The free end of a gauge's pressure-sensing tube has to be closed and connected to the link that drives the pointer. The tube is of spring-hard phosphor bronze, flat, 10 x 2 mm with rounded edges and a 0.1 mm wall, and its last 2.5 mm are straight. Measured from the centre of its end, the link's pivot is 3 mm further on, with its axis parallel to the tube's 10 mm width. The link's underside runs 6 mm from the tube's middle along that axis. The pivot is a shouldered rivet with a 1.15 mm shank, made to clamp 0.8 mm of metal from the side away from the link. The joint must hold vacuum down to 20 mbar absolute, with glycol outside, from -20 to +60 °C. The end travels about 1.5 mm, and the pump shakes it. Make 20,000 a year.

Two jobs meet here, a leak-tight end and a pivot, and one small block does both. Atmosphere presses on it with only 20 mm² × 0.1 MPa = 2 N, so soldering and machining decide the sizes.

I mill it from brass C360, which cuts cleanly and solders to the tube. The pocket is 10.1 x 2.1 mm and 2 mm deep, leaving 0.05 mm all round for solder. Its round ends suit both the tube's edges and a 2 mm cutter. About 0.95 mm of wall surrounds it, and a 1 mm floor closes the tube.

From one edge of the block a 0.8 mm ear reaches 5 mm past the tube's end. Its upper face is at 6 mm, so the link lies flat on it, and its thickness is what the rivet clamps. The 1.2 mm hole has 1.4 mm of metal at the sides and end. Below the ear the space is open, so the rivet can be upset there.

CAD program (build123d, mm):

```python
"""Tip piece."""

from build123d import *

TUBE_W = 10
TUBE_T = 2
SOLDER_GAP = 0.05
TIP_W, TIP_T, TIP_LAP, TIP_FLOOR, EAR_HOLE, EAR_END = 12, 4, 2, 1, 3, 5
SECTOR_Z = 5.2
SECTOR_T = 0.8
RIVET_HOLE = 1.2


def tube_pocket(plane, depth):
    with BuildSketch(plane) as mouth:
        SlotOverall(TUBE_W + 2 * SOLDER_GAP, TUBE_T + 2 * SOLDER_GAP, rotation=90)
    extrude(mouth.sketch, depth, mode=Mode.SUBTRACT)


with BuildPart() as tip:
    with Locations((-TIP_LAP, 0)):
        Box(TIP_LAP + TIP_FLOOR, TIP_T, TIP_W, align=(Align.MIN, Align.CENTER, Align.CENTER))
    with Locations((0, 0, SECTOR_Z)):
        Box(EAR_END, TIP_T, SECTOR_T, align=(Align.MIN, Align.CENTER, Align.MIN))
    tube_pocket(Plane.YZ, -TIP_LAP)
    with Locations((EAR_HOLE, 0)):
        Hole(RIVET_HOLE / 2)

result = tip.part
```
